At each end of a rail vehicle's frame, a cross plate joins the two side plates and takes the buffers' blow. x counts from the vehicle's middle, z from the rail top.

- Side plates: 15 mm thick, inner faces at x = ±420. They end 1,057 mm from the vehicle's middle.
- Buffers: at x = ±487, z = 57, each with an M12 stud 16 mm long that first passes a 3 mm sheet cover. The cover's outer face must lie within 1,075 mm of the vehicle's middle.
- Load: the vehicle, 2,455 kg, meets its stops at 0.3 m/s. Each buffer gives about 20 mm.
- Aisle rails pass below at x = 448 to 522, tops at z = 0, with a current collector and a position reader just inside them.
- A cable tray lies on the plate at z = 84, held by M5 screws at x = 0 and ±290.
- Covers' outer edges are at x = ±550.
- At one end, the travel gearmotor's torque lug is welded to the plate's inner face at x = -237 to -225, z = -41 to 9. An upright link loads it with up to 1.9 kN, 42 mm from that face.
- 700 a year.

The blow carries 0.5 x 2,455 x 0.3² = 110 J, or 55 J for each buffer. Over 20 mm of give, the force rises to about 5.5 kN. It acts 52 mm outside the side plate, so the plate bends with 286 N m. Outboard the plate is 69 mm high. At 12 mm thick its modulus is 1,660 mm³ and the stress 173 MPa, which S355 bears.

The torque lug twists the plate with 1.9 kN x 42 mm = 80 N m. Even if one side plate took all of it, through the part that is 69 mm high, the shear stress would be 80,000 / (0.3 x 69 x 12²) = 27 MPa, which is little for S355.

Twelve millimetres also gives the M12 studs a thread as long as their diameter, and leaves 3.5 mm beside the M5 threads in the top edge.

Outside x = ±313 the plate ends at z = 15, so that rails, collector and reader have room. Between those points it reaches down to z = -43, so that the torque lug is welded on over its full height. The plate is laser-cut, and its threads are tapped after welding.

CAD program (build123d, mm):

```python
"""End plate, drawn flat: x as in the brief, y up from the rail top, z outward from the side plates' ends."""

from functools import cache
from build123d import *

THREAD_PITCH = {3: 0.5, 4: 0.7, 5: 0.8, 6: 1, 8: 1.25, 10: 1.5, 12: 1.75, 14: 2}
FRAME_TOP = 15
END_Y, END_T, END_TOP, SKIRT_T = 1072, 12, 84, 3
NOSE_Y = END_Y - SKIRT_T - END_T
BUFFER_X = 487
BUFFER_Z = 57
SKIRT_X = 333
SKIRT_BOTTOM = -58
FENDER_X = 550
FEED_TRAY_SCREWS = [(x, -NOSE_Y - END_T / 2) for x in (-290, 0, 290)]
X, Y, Z = Vector(1, 0, 0), Vector(0, 1, 0), Vector(0, 0, 1)
SIDES = (-1, 1)
CUT = Mode.SUBTRACT


def at(x, y, z, axis=Z, across=None):
    """A place whose own z points along axis, and whose own x along across."""
    return Location(Plane((x, y, z), across or (Y if abs(axis.X) > 0.9 else X), axis))


def holes(d, places, depth=50):
    """Holes that reach depth to either side of their places."""
    with Locations(*places):
        Cylinder(d / 2, 2 * depth, mode=CUT)


def outline(points, plane=Plane.XY):
    """A face from corners (u, v) or (u, v, radius)."""
    face = Face(Wire.make_polygon([p[:2] for p in points]))
    for u, v, radius in (p for p in points if len(p) == 3):
        face = face.fillet_2d(radius, [face.vertices().sort_by_distance((u, v, 0))[0]])
    return plane * (face if face.normal_at().Z > 0 else -face)


def both_ways(half):
    """An outline that is symmetric about u = 0, from its right half."""
    return [*half, *((-p[0], *p[1:]) for p in reversed(half))]


def tapped(d, depth, places, pitch=None, spare=3):
    """Blind threads, drilled some pitches deeper."""
    pitch = pitch or THREAD_PITCH[d]
    core, end = (d - pitch) / 2, depth + spare * pitch
    tool = Solid.revolve(outline([(0, 0), (d / 2, 0), (d / 2, -depth), (core, -depth), (core, -end), (0, -end - 0.6 * core)], Plane.XZ), 360, Axis.Z)
    with Locations(*places):
        add(tool, mode=CUT)


@cache
def make_end_plate():
    with BuildPart() as plate:
        extrude(outline(both_ways([(SKIRT_X - 20, SKIRT_BOTTOM + 15, 10), (SKIRT_X - 20, FRAME_TOP, 10), (FENDER_X - 4, FRAME_TOP),
                                   (FENDER_X - 4, END_TOP)])), END_T)
        holes(12, [(s * BUFFER_X, BUFFER_Z) for s in SIDES])
        tapped(5, 11, [at(x, END_TOP, END_T / 2, Y) for x, _ in FEED_TRAY_SCREWS])
    return plate.part


result = make_end_plate()
```
